Job: the latch of a safe's lid, turned a quarter turn by the lock's spindle. Datum: the spindle's axis and this part's top face; "forward" is the locked direction.

The spindle ends in an 8 mm square, 3.7 long, with corners of 1 radius. An M5 screw with a washer 15 across clamps the part from below. Locked, it bears up against the underside of a fixed steel ledge, which begins 17.5 forward and ends 31.5 forward. Open, it points to the left, seen from the ledge, and must clear the ledge so that the lid can rise.

When the lid has just been shut, rubber stops may hold it up to 1.25 too high. Turning to the locked position must then draw it down, with little effort. A pull on the lid loads the part with 300 N. It is greased by nobody and lives in a damp cabin. We make 3,000 a year.

I size it for 300 N at its very tip. With a reach of 28 mm the moment is 8,400 N mm. Across the square hole, 17.8 mm of width remains, partly thinned by the lead-in, and 4 mm of S355 sees about 210 MPa. At 3 mm it would see about 380, above its 355 MPa yield.

The reach gives 10.5 mm of overlap on the ledge. The width is 26 mm, so when the cam points left its side is 13 mm forward and clears the ledge by 4.5. The thickness also exceeds the square's 3.7 mm, so the screw clamps the cam and not the spindle's end.

The edge that meets the ledge first has a lead-in ground at 15°, 1.5 mm deep, which covers the 1.25 mm. The square hole has 0.2 mm of play. The blank is laser cut, ground, tumbled and zinc plated. It isn't hardened, so wear at the lead-in has to be tested.

CAD program (FreeCAD, mm):

```python
"""Cam."""

from math import radians, tan

import FreeCAD as App
import Part
from FreeCAD import Vector

HOLE_PLAY = 0.2
SQUARE = 8
SQUARE_R = 1
CAM_T, CAM_W, CAM_REACH, CAM_R, CAM_LEAD = 4, 26, 28, 5, (1.5, 15)  # lead-in: depth, angle

deep, run = CAM_LEAD[0], CAM_LEAD[0] / tan(radians(CAM_LEAD[1]))


def upright_edges(shape):
    return [e for e in shape.Edges if abs(e.tangentAt(e.FirstParameter).z) > 0.99]


right, left = Vector(CAM_W / 2, 0, 0), Vector(-CAM_W / 2, 0, 0)
arc = Part.Arc(right, Vector(0, CAM_W / 2, 0), left).toShape()
sides = Part.makePolygon(
    [left, Vector(-CAM_W / 2, -CAM_REACH, 0), Vector(CAM_W / 2, -CAM_REACH, 0), right]
)
cam = Part.Face(Part.Wire([arc] + sides.Edges)).extrude(Vector(0, 0, -CAM_T))
cam = cam.makeFillet(
    CAM_R, [e for e in upright_edges(cam) if e.CenterOfMass.y < -CAM_REACH / 2]
)

side = SQUARE + HOLE_PLAY
square = Part.makeBox(side, side, CAM_T, Vector(-side / 2, -side / 2, -CAM_T))
square = square.makeFillet(SQUARE_R, upright_edges(square))

# lead-in that draws the lid down on its bumpers
profile = Part.makePolygon(
    [
        Vector(CAM_W / 2, -CAM_REACH, -deep),
        Vector(CAM_W / 2, -CAM_REACH, 0),
        Vector(CAM_W / 2 - run, -CAM_REACH, 0),
        Vector(CAM_W / 2, -CAM_REACH, -deep),
    ]
)
lead_in = Part.Face(profile).extrude(Vector(0, 2 * CAM_REACH, 0))

result = cam.cut(square).cut(lead_in)
Part.show(result)
```
